This part closes the left end of the lamp's base and carries the left side frame. Measure y back from the base's front face and z up from its lower edge.

The cover around it is 277 mm front to back inside and 98.5 mm high inside. Its front and back have 3.3 mm holes 11 mm in from this part's outer face, at z = 24 and 72. Below, a tray slides up inside: its side wall starts 3 mm in from the outer face, and its front and rear lips 21 mm in.

The frame's tubes lie against the outer face, held by M5 screws at (y, z) = (28, 37), (57.1, 83.6), (252, 37) and (229.7, 87.3). A push on the lamp's head loads the front and rear pairs with about 85 N, one up and one down. The inside can't be reached with a spanner once the base is closed. Indoor use, 1,000 a year.

The frame's forces run in the plane of the sheet, so 1.5 mm aluminium 5052 is enough, stiffened by flanges along the front, rear and top. The bottom stays open for the tray.

The panel is 276.4 × 98 mm. That gives 0.3 mm of play at each end and 0.5 mm at the top for the scatter of the folds. The flanges are 20 mm deep over the sheet, 1 mm short of the tray's lips, with 3.3 mm holes to match the cover's. They stop 3.5 mm short of the panel's upper corners, so the three bends do not run into each other.

As no spanner reaches inside, the four frame holes are 6.4 mm, to take pressed-in M5 nuts. Everything is laser cut in the flat before folding.

CAD program (CadQuery, mm):

```python
"""Left panel: x runs back from the middle of the base's depth (the brief's y less 140), y up from the lower edge, z inward from the outer face."""

from math import acos, asin, atan2, cos, degrees, radians, sin
import cadquery as cq

T = 1.5  # the box's and the spun pieces' aluminium sheet
CLINCH = {5: (6.4, 8.7, 2), 6: (8.7, 11, 4)}  # clinch nuts: hole, body, height
BOX_W, BOX_D, BOX_H = 330, 280, 100
FLANGE = 20  # of side panels and tray
FOLD_GAP = 0.5
PANEL_PLAY = 0.3
PANEL_RIVET_HOLE, PANEL_RIVET_IN, PANEL_RIVET_Z = 3.3, 11, (24, 72)
TILT = 39  # above the level
NECK, WAIST, MOUTH = (107, 17), (205, 190), (240, 293)
RIPPLE_H = 0.3
SCREW_DROP, SCREWS_AT = 109, (95, 354)
HEAD = (cq.Location((0, *SCREWS_AT)) * cq.Location((0, 0, 0), (1, 0, 0), 90 - TILT)
        * cq.Location((0, SCREW_DROP, -WAIST[1])))  # in the box's frame
BOWL = cq.Edge.makeThreePointArc(*[cq.Vector(r, 0, z) for r, z in (NECK, WAIST, MOUTH)])
SCREW_CLOCK = -asin(SCREW_DROP / WAIST[0])


def at_screw(r, z):
    """The point at radius r and height z in the bowl screw's radial plane."""
    return cq.Vector(r * cos(SCREW_CLOCK), r * sin(SCREW_CLOCK), z)


WALL_POINT = at_screw(*WAIST)
WALL_NORMAL = (WALL_POINT - at_screw(BOWL.arcCenter().x, BOWL.arcCenter().z)).normalized()
WALL_T = T + 1.5 * RIPPLE_H  # over the ripples
TUBE_D = 16
TUBE_WALL = 1.5
FLAT_T = 2 * TUBE_WALL  # the ends are pressed right shut and cut square
SPACER_L = TUBE_D - FLAT_T
JOGGLE = TUBE_D + SPACER_L
LEG_OUT = TUBE_D + JOGGLE  # from the box's side to the leg's outer face
ARM_T = 4
ARM_BEND_R = 6
PIVOT_ON_EAR = (20, 15)
WASHER_T = 1.6
EAR_OUT = LEG_OUT - FLAT_T - WASHER_T  # from the box's side to the ear's outer face
EAR_BEND = 180 - degrees(acos(WALL_NORMAL.x))
WEB_AT = WALL_POINT + WALL_NORMAL * WALL_T
BEND_OUT_R = ARM_BEND_R + ARM_T
EAR_FOLD = (BOX_W / 2 + EAR_OUT - WEB_AT.x - BEND_OUT_R * (1 + WALL_NORMAL.x)) / sin(radians(EAR_BEND))  # from the bowl screw
EAR = (cq.Location((0, EAR_FOLD, BEND_OUT_R)) * cq.Location((0, 0, 0), (1, 0, 0), EAR_BEND)
       * cq.Location((0, 0, -BEND_OUT_R)))
ARM = HEAD * cq.Location(cq.Plane(WEB_AT, cq.Vector(0, -WALL_NORMAL.z, WALL_NORMAL.y), WALL_NORMAL))  # z outward
HOLE_PITCH = 55
FRONT_SCREW, STRUT_ANGLE = (28, 37), 58
REAR_SCREW = (BOX_D - FRONT_SCREW[0], FRONT_SCREW[1])
PIVOT = (ARM * EAR * cq.Location((*PIVOT_ON_EAR, 0))).toTuple()[0][1:]
LEG_ANGLE = degrees(atan2(PIVOT[1] - REAR_SCREW[1], PIVOT[0] - REAR_SCREW[0]))
FRAME_SCREWS = [(y + k * HOLE_PITCH * cos(radians(a)), z + k * HOLE_PITCH * sin(radians(a)))
                for (y, z), a in ((FRONT_SCREW, STRUT_ANGLE), (REAR_SCREW, LEG_ANGLE)) for k in (0, 1)]

PANEL_W, PANEL_H = BOX_D - 2 * T - 2 * PANEL_PLAY, BOX_H - T - FOLD_GAP
PANEL_CORNER = 2 * T + FOLD_GAP  # flanges stop short of each other's bends


def panel_holes(side):
    return [(-side * (y - BOX_D / 2), z) for y, z in FRAME_SCREWS]


side = -1

ends = (
    cq.Workplane("XY")
    .box(PANEL_W, PANEL_H - PANEL_CORNER, FLANGE, centered=(True, False, False))
    .edges("|Y and <Z").fillet(2 * T)
    .faces(">Z or |Y").shell(-T)
)
top = (
    cq.Workplane("XY")
    .box(PANEL_W - 2 * PANEL_CORNER, PANEL_H, FLANGE, centered=(True, False, False))
    .edges(">Y and <Z").fillet(2 * T)
    .faces(">Z or <Y or |X").shell(-T)
)
rivet_holes = (
    cq.Workplane("YZ")
    .pushPoints([(z, PANEL_RIVET_IN) for z in PANEL_RIVET_Z])
    .circle(PANEL_RIVET_HOLE / 2)
    .extrude(PANEL_W, both=True)
)
clinch_holes = (
    cq.Workplane("XY")
    .pushPoints(panel_holes(side))
    .circle(CLINCH[5][0] / 2)
    .extrude(T, both=True)
)

result = ends.union(top).cut(rivet_holes).cut(clinch_holes)
```
